One piece on a swinging shaft has to work two limit switches, carry a home magnet and strike the end stops. Heights count from the shaft's shoulder, angles from mid travel.

- Shaft: 17 mm, with a 5 × 5 key. The stop finger stands 90° from the key, anticlockwise seen from above.
- A coupling sits at +11. A fixed face lies at −0.5, and a circuit board with a 28 mm hole at +7.5.
- Buffers, 17.5 to 24.5 mm from the axis, are met at ±102° by faces 4 mm either side of the finger's centreline. Steel behind them starts at 24.8 mm.
- Switch plungers at ±164°, centred at +4.85, rest at 14.3 mm radius. They open after 0.8 mm and bottom at 2.1. They must open 9° before the buffers and stay open.
- Magnet: 4 × 2, in the finger, 22 mm out.
- Surrounding bore: 54 mm.
- Stop torque: 50 N·m. Sixty a year.

The finger's root is loaded most when its tip meets the steel, about 25.3 mm out, where 50 N·m is 2.0 kN. The finger's sides leave the cam at 15.3 mm, so the lever is 10 mm. A root 8 mm wide and 6.5 thick then bends at 285 MPa, which pre-hardened 42CrMo4 bears. Radii of 2.2 mm ease the corners.

The finger's tip lies at 26.2 mm. Its corners, 26.5 mm out, overlap the steel stop by 1.7 mm and clear the bore by 0.5.

The same 6.5 mm layer forms the cam. Its lobe, 15.8 mm in radius, presses a plunger in by 1.5 mm and leaves 0.6 mm of stroke. It spans 66° to each side of the finger and ends in 15° ramps. A switch opens about 5° before the ramp's top, at 93° of swing, and the lobe keeps it open up to the stop.

The hub, 26 mm across, passes through the board and fills the 11 mm between shoulder and coupling, so the dog needs no fixing of its own along the shaft. Hub and bore are turned, the keyway is broached, and cam and finger are milled.

CAD program (OpenSCAD, mm):

```openscad
// Stop dog.

$fn = 96;
eps = 0.01;

MOTOR_ROLL = 15;
STOP_BACK = -27;  // swing at the buffers; the controller uses the middle 180
STOP_FORTH = 177;
OVERTRAVEL = 9;  // from where a limit switch opens to its buffer; braking from full speed takes 4
LEAD = 0.5;  // lead-in chamfer
EDGE = 0.3;  // broken edge
DOG_KEY = [5, 22];
KEYWAY_DEPTH = 2.3;
SHAFT_END_D = 17;
DOG_R = 13.5;
LOBE_R = 15.8;
DOG_T = 6.5;
DOG_HUB_D = 26;
DOG_L = 11;
FINGER_W = 8;
FINGER_R = 26.2;
RAMP_ANGLE = 15;
DOG_BLEND = 2.2;
HOME_R = 22;
HOME_MAGNET = [4, 2];
HOME_PLAY = 0.1;
MID_SWING = (STOP_BACK + STOP_FORTH) / 2;
HALF_SWING = (STOP_FORTH - STOP_BACK) / 2;
SWITCH_ANGLE = 164;
TRIP_LEAD = 5;
LOBE_ANGLE = SWITCH_ANGLE - HALF_SWING + OVERTRAVEL - TRIP_LEAD;
FINGER_ANGLE = MID_SWING + MOTOR_ROLL;  // from the keyway

function polar(r, angle) = r * [cos(angle), sin(angle)];

function arc(r, from, to, centre = [0, 0]) =
    let (n = ceil($fn * abs(to - from) / 360))
    [for (i = [0:n]) centre + polar(r, from + (to - from) * i / n)];

// The bore with its chamfers, for a cut.
module bore() {
    r = SHAFT_END_D / 2;
    rotate_extrude()
        polygon([
            [0, -eps], [r + LEAD, -eps], [r + LEAD, 0], [r, LEAD],
            [r, DOG_L - EDGE], [r + EDGE, DOG_L], [r + EDGE, DOG_L + eps], [0, DOG_L + eps]
        ]);
}

// A DIN 6885 keyway on the +x side of a bore.
module keyway(width, depth, bore, length) {
    translate([0, -width / 2, -eps])
        cube([bore / 2 + depth, width, length + 2 * eps]);
}

// The blend between the lobe and one side of the finger.
module finger_blend() {
    y = FINGER_W / 2 + DOG_BLEND;
    x = sqrt(pow(LOBE_R + DOG_BLEND, 2) - y * y);
    polygon(concat([[0, 0]], arc(DOG_BLEND, 180 + atan2(y, x), 270, [x, y])));
}

// Cam and stop finger.
module dog_outline() {
    ramp_end = LOBE_ANGLE + RAMP_ANGLE;
    rotate(FINGER_ANGLE) {
        polygon(concat(
            arc(LOBE_R, -LOBE_ANGLE, LOBE_ANGLE),
            arc(DOG_R, ramp_end, 360 - ramp_end)
        ));
        translate([0, -FINGER_W / 2])
            square([FINGER_R, FINGER_W]);
        finger_blend();
        mirror([0, 1]) finger_blend();
    }
}

difference() {
    union() {
        linear_extrude(DOG_T) dog_outline();
        cylinder(d = DOG_HUB_D, h = DOG_L);
    }
    bore();
    keyway(DOG_KEY[0], KEYWAY_DEPTH, SHAFT_END_D, DOG_L);
    rotate(FINGER_ANGLE)
        translate([HOME_R, 0, DOG_T - HOME_MAGNET[1]])
            cylinder(d = HOME_MAGNET[0] + HOME_PLAY, h = HOME_MAGNET[1] + eps);
}
```
